If a steering controller fails, a wheel fork must be halted before it twists its cables off. The fork turns under a flat steel deck and has an ear 40 mm wide that reaches 290 mm from the steering axis. This piece is fixed to the deck and must catch the ear's side at 126° of steering; one serves each direction.

Below the deck's underside, the ear lies between 59.5 and 84.4 mm. A gear ring with a radius of 240 mm fills the space from 9.5 to 59.5 mm and must stay clear. So must its pinion, 50 mm in radius, which stands 280 mm from the steering axis, at 150° of steering on one side, and reaches from 5.5 to 59.5 mm. The steering drive can push with 4,500 N m. The place is dry and under cover. Yearly need: 32.

At a radius of 274 mm the drive's 4,500 N m becomes 16.4 kN. It acts at the ear's mid-thickness, 72 mm below the deck, so the root of the stop sees 1.18 kN m.

A sawn length of S355 flat bar, 38.1 × 25.4 mm, welded to the deck is enough. The 38.1 mm side lies in the direction of the push: the modulus is 25.4 × 38.1² / 6 = 6,145 mm³ and the stress 192 MPa. Turned the other way, the same bar would see 288 MPa.

The bar is 84.4 mm long, so it ends level with the ear's underside and meets its full thickness. Centred at 274 mm, it spans 261 to 287 mm from the axis. That leaves 21 mm to the ring's teeth and keeps the whole bar behind the ear's tip. On the pinion's side, the bar's far corner clears the pinion's teeth by 6 mm, so a bar thicker by more than 6 mm in the direction of the push would not fit there. It needs no holes and no machining.

The model, in OpenSCAD:

```openscad
// Steering stop. z = 0 is its free end, level with the ear's underside; the end at z = 84.4 is welded to the deck. The push acts along x.

$fn = 96;

INCH = 25.4;
T25 = 25.4;
T38 = 38.1;
FACING = 0.5;
DECK_Z = 663;
RING_H = 50;
RING_STEP = 10;
RING_Z = DECK_Z + FACING - RING_STEP - RING_H;
FORK_T = T25 - FACING;
FORK_Z = RING_Z - FORK_T;

module steering_stop() {
    linear_extrude(height = DECK_Z - FORK_Z)
        square([T38, INCH], center = true);
}

steering_stop();
```
